A plug-in surge cartridge for 600 V DC and 70 °C air needs an open-sided case, 200,000 a year (two per device), that is freed by pinching and pulled out by hand with up to 60 N. With x forward from its rear, y down from mid-height and z from its closed side to a lid at 16.4 mm, it fits between walls at y = ±22.6 with grooves 1.9 mm wide at z = 10.9 and catch windows at x = 18.5 to 21.8, z = 4.1 to 8.2; its front stands in a 46 mm high cover window, and it admits a 3.6 x 1.6 mm coding pin at y = -9, z = 12.8, one way round only. It holds a potted varistor 34 x 34 x 4.5 mm, two 6 x 1 mm blades leaving top and bottom at x = 13, z = 10.9, a lever pivoting at (3.9, 4), a 6.5 N spring anchored at (44.5, 18) and a front pane at y = -12.5.

Everything inside is laid in from one side, so the case is moulded with that side open, in PA6 V0, which insulates and resists burning. Slides in the mould form the catches and guide ribs at both ends.

An inner well about 35 mm high takes the 34 mm varistor and its resin. Its walls, with a cross wall beside each blade, also stand between the live room and the slits round the catches. They do not seal it off: the lever's gate opens into the front room, and so do the pockets behind the slits. The slits are under 2 mm wide, too narrow for a finger.

Each catch is a tongue 1.5 mm thick and 24 mm long. Its barb overlaps the window's edge by 1 mm, so snapping in strains the root by about 1.5 x 1.5 x 1 / 21² = 0.5%. Finger ribs lie toward the root, and a ridge in front keeps the fingers from slipping off. Over the ridges the case is 45.6 mm high, inside the 46 mm window.

Guide ribs 1.6 mm wide leave 0.15 mm a side in the grooves. One slot in the rear wall passes the coding pin; a reversed case has solid wall there, and its off-centre ribs stop it even earlier, at the grooves. A web ties the spring's post to the end wall.

CAD program (FreeCAD, mm):

```python
"""Case."""

import math
import FreeCAD as App
import Part
from FreeCAD import Vector

WALL, DRAFT, SEAM, PLAY = 1.4, 0.5, 0.1, 0.2
SHUT_OFF = 3                                               # lean of the edges along which cavity and core shut
BAY_Y = 20.2
FORK_Y = 40.3
BLADE_T = 1
GROOVE_W = 1.9
GROOVE_PLAY = 0.3
KEY_Z = 9
KEY_T = 1.6
CATCH_X0, CATCH_X1, CATCH_L = 1, 4.5, 2.8
CASE_L, CASE_Y, CASE_T, CASE_WALL, FRONT_R = 49.9, 22.4, 17.8, 1.3, 180
LID_Z = CASE_T - WALL
TONGUE_ROOT, TONGUE_Z, TONGUE_T, SLIT = 42.6, 3.3, 1.5, 1.3
TONGUE_TIP = FORK_Y - BAY_Y - CATCH_L / 2
GRIP_X, GRIP_PITCH, GRIP_RIBS, PULL_X = 34.6, 2.4, 4, 45.3
CATCH_H = 1.2
GUIDE_H = 1.6
GUIDE_END = 28
MOV_T = 4.5
FOIL = 0.5
MOV_TOP = WALL + FOIL + MOV_T
WELL_X = 40.2
WELL_Y = 17.6
RIB = 1
PIVOT = (3.9, 4)
PIN_D = 2
DECK = 10.4
PAD_H = 1.5
SOLDER_T = 0.2
PAD_TOP = MOV_TOP + FOIL + PAD_H
LEVER_Z = PAD_TOP + SOLDER_T
SEAT_Z = LEVER_Z - SEAM
GATE_Y = -9.5
ANCHOR = (44.5, 18)
HOOK_D = 3
SPRING_Z = 12.6
SPRING_D = 5
SHANK_X0 = 10
SHANK_X1 = 16
WINDOW_Y = -12.5
WINDOW_W = 4.6
WINDOW_Z = 9.6


def rect(x0, x1, y0, y1):
    """The corners of a rectangle, counterclockwise."""
    y0, y1 = sorted((y0, y1))
    return [(x0, y0), (x1, y0), (x1, y1), (x0, y1)]


def block(x0, x1, y0, y1, z0, z1):
    return Part.makeBox(x1 - x0, y1 - y0, z1 - z0, Vector(x0, y0, z0))


def outline(corners, z, inset=0):
    """A polygon at z from counterclockwise corners (x, y), its sides moved in by inset."""
    points = [Vector(x, y, z) for x, y in corners]
    moved = []
    for i, point in enumerate(points):
        before = (point - points[i - 1]).normalize()
        after = (points[(i + 1) % len(points)] - point).normalize()
        moved.append(point + (after - before) * (inset / before.cross(after).z))
    return Part.makePolygon(moved + moved[:1])


def symmetric(half):
    """The corners of one half, and their mirror images in x."""
    return half + [(-x, y) for x, y in reversed(half) if x]


def draw_in(amount, angle=DRAFT):
    """How far a drafted flank draws in over the amount."""
    return abs(amount) * math.tan(math.radians(angle))


def drafted(corners, z, amount, angle=DRAFT):
    """Extrudes a polygon from z with flanks that draw in from it."""
    ends = [outline(corners, z), outline(corners, z + amount, draw_in(amount, angle))]
    return Part.makeLoft(ends, True, True)


def prism(corners, z, amount):
    return Part.Face(outline(corners, z)).extrude(Vector(0, 0, amount))


def both_sides(shapes):
    """The shapes, and their mirror images in y."""
    return shapes + [s.mirror(Vector(0, 0, 0), Vector(0, 1, 0)) for s in shapes]


def at_depth(y):
    """The x-z plane at y; a positive extrusion runs toward -y, the case's top."""
    return App.Placement(Vector(0, y, 0), App.Rotation(Vector(1, 0, 0), 90))


def case_outline(z, inset=0, draft=0):
    """The case's outline moved in by inset, and then with all its flanks drawn in by draft."""
    front_r = 2.2 - inset - draft
    rear_r = max(1 - inset, 0.6) - draft
    inset += draft
    x_mid = CASE_L - FRONT_R - SEAM
    reach = FRONT_R - inset - front_r
    front_y = CASE_Y - inset - front_r
    front_x = x_mid + math.sqrt(reach ** 2 - front_y ** 2)
    rear_x, rear_y = inset + rear_r, CASE_Y - inset - rear_r
    turn = math.asin(front_y / reach)
    quarter = math.pi / 2

    def arc(x, y, r, a0, a1):
        return [Vector(x + r * math.cos(a), y + r * math.sin(a), z) for a in (a0, (a0 + a1) / 2, a1)]

    front = arc(x_mid, 0, FRONT_R - inset, -turn, turn)
    front_left = arc(front_x, front_y, front_r, turn, quarter)
    rear_left = arc(rear_x, rear_y, rear_r, quarter, 2 * quarter)
    rear_right = arc(rear_x, -rear_y, rear_r, 2 * quarter, 3 * quarter)
    front_right = arc(front_x, -front_y, front_r, 3 * quarter, 4 * quarter - turn)
    curves = [
        Part.Arc(*front),
        Part.Arc(*front_left),
        Part.LineSegment(front_left[2], rear_left[0]),
        Part.Arc(*rear_left),
        Part.LineSegment(rear_left[2], rear_right[0]),
        Part.Arc(*rear_right),
        Part.LineSegment(rear_right[2], front_right[0]),
        Part.Arc(*front_right),
    ]
    return Part.Wire([c.toShape() for c in curves])


def case_body(floor_z, inset=0):
    """The outline drafted from the lid down to floor_z, with rounded edges there."""
    ends = [case_outline(LID_Z, inset), case_outline(floor_z, inset, draw_in(LID_Z - floor_z))]
    body = Part.makeLoft(ends, True, True)
    return body.makeFillet(0.4, [e for e in body.Edges if abs(e.CenterOfMass.z - floor_z) < 0.001])


PANE_TILT = math.asin(WINDOW_Y / FRONT_R)
PANE_AT = App.Placement(Vector(CASE_L - SEAM - FRONT_R * (1 - math.cos(PANE_TILT)), WINDOW_Y, LID_Z),
                        App.Rotation(Vector(0, 0, 1), math.degrees(PANE_TILT) - 90))


def case_hollow():
    """The room inside the case: the varistor's well between double walls, and the indicator's room in front."""
    room = case_body(WALL, CASE_WALL)
    walls = [rect(WELL_X, WELL_X + RIB, -WELL_Y, WELL_Y)]
    for s in (1, -1):
        walls.append(rect(0, WELL_X + RIB, s * WELL_Y, s * (WELL_Y + RIB)))
        walls.append(rect(SHANK_X1 + 0.4, SHANK_X1 + 0.4 + RIB, s * WELL_Y, s * CASE_Y))
        walls.append(rect(TONGUE_TIP - SLIT / 2, TONGUE_ROOT + 1, s * (CASE_Y - TONGUE_T), s * CASE_Y))
    room = room.cut([drafted(w, LID_Z, -LID_Z, -DRAFT) for w in walls])
    room = room.fuse(block(WELL_X - 1, WELL_X + 2, GATE_Y, WELL_Y - 1, SEAT_Z, LID_Z))      # gate on whose sill the lever slides
    room = room.removeSplitter()
    seat = rect(0, PIVOT[0] + 1.4, PIVOT[1] - 1.3, PIVOT[1] + 1.3)
    room = room.cut(drafted(seat, WALL, SEAT_Z - WALL))
    hook_z = SPRING_Z - SPRING_D / 2
    web = rect(ANCHOR[0] - RIB / 2, ANCHOR[0] + RIB / 2, ANCHOR[1], CASE_Y)      # ties the spring's post to the end wall
    room = room.cut(drafted(web, WALL, hook_z - WALL))
    for at, d, z0, z1 in ((PIVOT, PIN_D, SEAT_Z, LID_Z - PLAY), (ANCHOR, HOOK_D + 0.6, WALL, hook_z), (ANCHOR, HOOK_D, hook_z, LID_Z)):
        room = room.cut(Part.makeCone(d / 2, d / 2 - draw_in(z1 - z0), z1 - z0, Vector(at[0], at[1], z0)))
    return room.removeSplitter()


def case_notches():
    """Seats of the blades and of the window, and the way for the coding pin, open toward the lid."""
    blades = rect(SHANK_X0 - SEAM, SHANK_X1 + SEAM, WELL_Y - 1, CASE_Y + 1)
    notches = both_sides([drafted(blades, DECK, LID_Z - DECK, -DRAFT)])
    keyway = rect(-1.5 * CASE_WALL, 1.5 * CASE_WALL, -KEY_Z - (KEY_T + 0.8) / 2, -KEY_Z + (KEY_T + 0.8) / 2)
    notches.append(drafted(keyway, DECK, LID_Z - DECK, -SHUT_OFF))
    window = symmetric([(WINDOW_W / 2 - 0.45, -2 * CASE_WALL), (WINDOW_W / 2 + 1.45, CASE_WALL)])
    notches.append(drafted(window, 0, WINDOW_Z - LID_Z, SHUT_OFF).transformed(PANE_AT.toMatrix()))
    return notches


case = case_body(0)
inside, x0 = CASE_Y - TONGUE_T - 0.5, TONGUE_TIP - SLIT
slits = [      # slits round the catch's tongue
    block(x0, TONGUE_ROOT, inside, CASE_Y, TONGUE_Z - SLIT, TONGUE_Z),
    block(x0, TONGUE_ROOT, inside, CASE_Y, CASE_T - TONGUE_Z, LID_Z),
    block(x0, TONGUE_TIP, inside, CASE_Y, TONGUE_Z, LID_Z),
]
case = case.cut(both_sides(slits)).removeSplitter()

barb = [(TONGUE_TIP, CASE_Y - 0.3), (TONGUE_TIP + CATCH_L, CASE_Y - 0.3), (TONGUE_TIP + CATCH_L, CASE_Y + CATCH_H),
        (TONGUE_TIP + CATCH_L - 0.5, CASE_Y + CATCH_H)]
outside = [prism(barb, CASE_T / 2 - CATCH_X1, CATCH_X1 - CATCH_X0)]
grip = [(GRIP_X + (i - (GRIP_RIBS - 1) / 2) * GRIP_PITCH, 0.7) for i in range(GRIP_RIBS)]      # ribs to press, toward the root of the tongue
grip.append((PULL_X, 0.9))      # ridge that keeps the fingers from slipping off
for x, height in grip:
    rib = prism(symmetric([(1, 0), (0.3, height)]), TONGUE_Z + 0.4, CASE_T - 2 * (TONGUE_Z + 0.4))
    outside.append(rib.translated(Vector(x, CASE_Y - 0.5, 0)))
# ribs before and behind the blade
for stations in (((1.2, 0.4), (3.5, 0), (SHANK_X0 - 0.6, 0)), ((TONGUE_TIP, 0.4), (TONGUE_TIP + 2, 0), (GUIDE_END, 0))):
    side = [(x, (GROOVE_W - GROOVE_PLAY) / 2 - lead) for x, lead in stations]
    guide = [(x, DECK + BLADE_T / 2 - s * half) for s in (1, -1) for x, half in side[::s]]
    outside.append(drafted(guide, 0, -GUIDE_H - PLAY).transformed(at_depth(CASE_Y - PLAY).toMatrix()))
case = case.fuse(both_sides([Part.makeCompound(outside)])).removeSplitter()

case = case.cut(case_hollow())
for notch in case_notches():
    case = case.cut(notch)

result = case.removeSplitter()
Part.show(result)
```
